- The part is the pressure tube between two end covers of an air cylinder; 5,000 a year are needed, in several lengths. This one is 49 mm.
- Datum: the axis and the rear end face.
- Piston: seal and guide ring run in a 100 mm bore; a magnet in the piston must be sensed from outside.
- Covers: 114 mm square. A 99.9 mm spigot with an O-ring enters each end by 4 mm.
- Cover screws: four M6 at each end, on 100.5 × 62.5 mm, reaching 14.7 mm in.
- Guide rods: two, 12 mm thick, pass freely at opposite corners of an 89 mm square.
- Switches: T-slots with a 5.2 mm mouth, 6.5 mm wide behind it, 21.3 mm either side of the middle on three sides.
- Pressure: 10 bar inside; each cover pulls with 7,854 N.

Everything except the threads and the bore's finish and lead-ins runs straight through, so the section is extruded in 6063-T6 and sawn to length. One die then serves every stroke, and aluminium lets the magnet's field through.

The four corners are hollow. Two of them pass the guide rods with about 3 mm to spare, and all four save mass. The bore wall beside them is 3 mm, which gives 1 × 50 / 3 = 17 MPa at 10 bar. The outer skin there is 2.5 mm.

Solid bosses of 5.5 mm radius surround the screw holes. Threads run 17 mm deep, so the screws don't bottom. The slots leave more than 4.5 mm to the bore.

Both ends of the bore open at 30° over 0.9 mm, to lead in the O-rings and the piston seal. The bore is honed, and the barrel anodised against wear.

The part in FreeCAD (millimetres):

```python
"""Barrel."""

import math
import FreeCAD as App
import Part
from FreeCAD import Vector

BORE, STROKE = 100, 25
BARREL_W = 113.5
BARREL_L = 24 + STROKE
SHOULDER_Y, SHOULDER_R = 42.5, 30  # the sides curve in from this height, on this radius
CORNER_R = 2
SLOT_AT = 21.3
SLOT_SIDES = (90, 180, 270)  # from the top
SLOT_W, SLOT_MOUTH = 6.5, 5.2
SLOT_FLOOR, SLOT_LIP = 51.9, 55.2  # from the axis
SLOT_R = 0.6
SCREW_X, SCREW_Y = 100.5, 62.5
SCREW_D = 6
SCREW_PITCH = 1
SCREW_THREAD_L = 17
SCREW_DRILL_L = 20
BORE_WALL, SKIN, SCREW_BOSS_R = 3, 2.5, 5.5
CHAMBER_START, CHAMBER_R = 15, 1.2  # corner chambers
BORE_LEAD, BORE_LEAD_ANGLE = 0.9, 30

ORIGIN, X, Y, Z = Vector(0, 0, 0), Vector(1, 0, 0), Vector(0, 1, 0), Vector(0, 0, 1)


def corners(width, height):
    return [(sx * width / 2, sy * height / 2) for sx, sy in ((1, 1), (-1, 1), (-1, -1), (1, -1))]


def tan(degrees):
    return math.tan(math.radians(degrees))


SCREWS = corners(SCREW_X, SCREW_Y)


def line(start, end):
    return Part.LineSegment(start, end).toShape()


def arc(centre, start, end):
    """The shorter arc about centre from start to end."""
    middle = (start + end) * 0.5 - centre
    radius = (start - centre).Length
    return Part.Arc(start, centre + middle * (radius / middle.Length), end).toShape()


def extruded(edges):
    """A prism of the barrel's length on a closed profile, its edges given in order."""
    return Part.Face(Part.Wire(edges)).extrude(Vector(0, 0, BARREL_L))


def shoulder(width, shoulder_r, corner_r, sx=1, sy=1):
    """One corner of the outline: the centres of its shoulder and corner radii, and the points where the side, shoulder, corner and top meet."""
    half = width / 2
    centre = Vector(half - shoulder_r, SHOULDER_Y, 0)
    inner_r = shoulder_r - corner_r
    corner_y = half - corner_r
    corner = Vector(centre.x + math.sqrt(inner_r**2 - (corner_y - SHOULDER_Y) ** 2), corner_y, 0)
    side = Vector(half, SHOULDER_Y, 0)
    blend = centre + (corner - centre) * (shoulder_r / inner_r)
    top = Vector(corner.x, half, 0)
    return [Vector(sx * p.x, sy * p.y, 0) for p in (centre, corner, side, blend, top)]


def outline(width, shoulder_r=SHOULDER_R, corner_r=CORNER_R):
    """The square section, with its left and right sides curving in to the corners."""
    edges = []
    for s in (1, -1):
        centre_1, corner_1, side_1, blend_1, top_1 = shoulder(width, shoulder_r, corner_r, s, -s)
        centre_2, corner_2, side_2, blend_2, top_2 = shoulder(width, shoulder_r, corner_r, s, s)
        edges += [
            arc(corner_1, top_1, blend_1),
            arc(centre_1, blend_1, side_1),
            line(side_1, side_2),
            arc(centre_2, side_2, blend_2),
            arc(corner_2, blend_2, top_2),
            line(top_2, Vector(-top_2.x, top_2.y, 0)),
        ]
    return extruded(edges)


def slot_section():
    """A T-slot that opens toward +y."""
    slot = Part.makeBox(SLOT_W, SLOT_LIP - SLOT_FLOOR, BARREL_L, Vector(-SLOT_W / 2, SLOT_FLOOR, 0))
    upright = [e for e in slot.Edges if e.BoundBox.ZLength > BARREL_L / 2]
    slot = slot.makeFillet(SLOT_R, upright)
    opening = Part.makeBox(SLOT_MOUTH, 4, BARREL_L, Vector(-SLOT_MOUTH / 2, SLOT_LIP - 1, 0))
    return slot.fuse(opening).removeSplitter()


def chamber(start):
    """The top right corner chamber, from x = start, between the skin, the bore wall and the screw boss."""
    r = CHAMBER_R
    half = BARREL_W / 2 - SKIN
    wall_r = BORE / 2 + BORE_WALL
    boss = Vector(SCREW_X / 2, SCREW_Y / 2, 0)
    floor = SCREW_Y / 2
    centre, corner, side, blend, top = shoulder(BARREL_W - 2 * SKIN, SHOULDER_R - SKIN, r)

    # centres of the other corner radii, counterclockwise from the top
    c1 = Vector(start + r, half - r, 0)
    c2 = Vector(start + r, math.sqrt((wall_r + r) ** 2 - (start + r) ** 2), 0)
    c3 = Vector(math.sqrt((wall_r + r) ** 2 - (floor + r) ** 2), floor + r, 0)
    c4 = Vector(boss.x - math.sqrt((SCREW_BOSS_R + r) ** 2 - r**2), floor + r, 0)
    c5 = Vector(half - r, boss.y + math.sqrt((SCREW_BOSS_R + r) ** 2 - (half - r - boss.x) ** 2), 0)

    # where they touch the bore wall and the screw boss
    wall_2 = c2 * (wall_r / (wall_r + r))
    wall_3 = c3 * (wall_r / (wall_r + r))
    boss_4 = boss + (c4 - boss) * (SCREW_BOSS_R / (SCREW_BOSS_R + r))
    boss_5 = boss + (c5 - boss) * (SCREW_BOSS_R / (SCREW_BOSS_R + r))

    left, down, right, up = X * -r, Y * -r, X * r, Y * r
    return extruded([
        arc(centre, side, blend),
        arc(corner, blend, top),
        line(top, c1 + up),
        arc(c1, c1 + up, c1 + left),
        line(c1 + left, c2 + left),
        arc(c2, c2 + left, wall_2),
        arc(ORIGIN, wall_2, wall_3),
        arc(c3, wall_3, c3 + down),
        line(c3 + down, c4 + down),
        arc(c4, c4 + down, boss_4),
        arc(boss, boss_4, boss_5),
        arc(c5, boss_5, c5 + right),
        line(c5 + right, side),
    ])


def screw_hole(x, y, end, way):
    """A threaded hole with its drilled end, going in from one end of the barrel."""
    axis = Vector(0, 0, way)
    mouth = Vector(x, y, end)
    drill_r = (SCREW_D - SCREW_PITCH) / 2
    thread = Part.makeCylinder(SCREW_D / 2, SCREW_THREAD_L, mouth, axis)
    drill = Part.makeCylinder(drill_r, SCREW_DRILL_L, mouth, axis)
    point = Part.makeCone(drill_r, 0, drill_r / tan(140 / 2), mouth + axis * SCREW_DRILL_L, axis)
    return thread.fuse(drill).fuse(point).removeSplitter()


# the extruded section: bore, six slots, four solid screw bosses and four corner chambers
barrel = outline(BARREL_W)
slot = slot_section()
for side in SLOT_SIDES:
    for x in (-SLOT_AT, SLOT_AT):
        barrel = barrel.cut(slot.translated(Vector(x, 0, 0)).rotated(ORIGIN, Z, side))

upper = chamber(CHAMBER_START)
lower = chamber(SLOT_AT + SLOT_W / 2 + SKIN).mirror(ORIGIN, Y)
for pocket in (upper, lower):
    barrel = barrel.cut(pocket).cut(pocket.mirror(ORIGIN, X))

barrel = barrel.cut(Part.makeCylinder(BORE / 2, BARREL_L))

mouth = BORE / 2 + BORE_LEAD * tan(BORE_LEAD_ANGLE)
for end, way in ((0, 1), (BARREL_L, -1)):
    barrel = barrel.cut(Part.makeCone(mouth, BORE / 2, BORE_LEAD, Vector(0, 0, end), Vector(0, 0, way)))
    for x, y in SCREWS:
        barrel = barrel.cut(screw_hole(x, y, end, way))

result = barrel
Part.show(result)
```
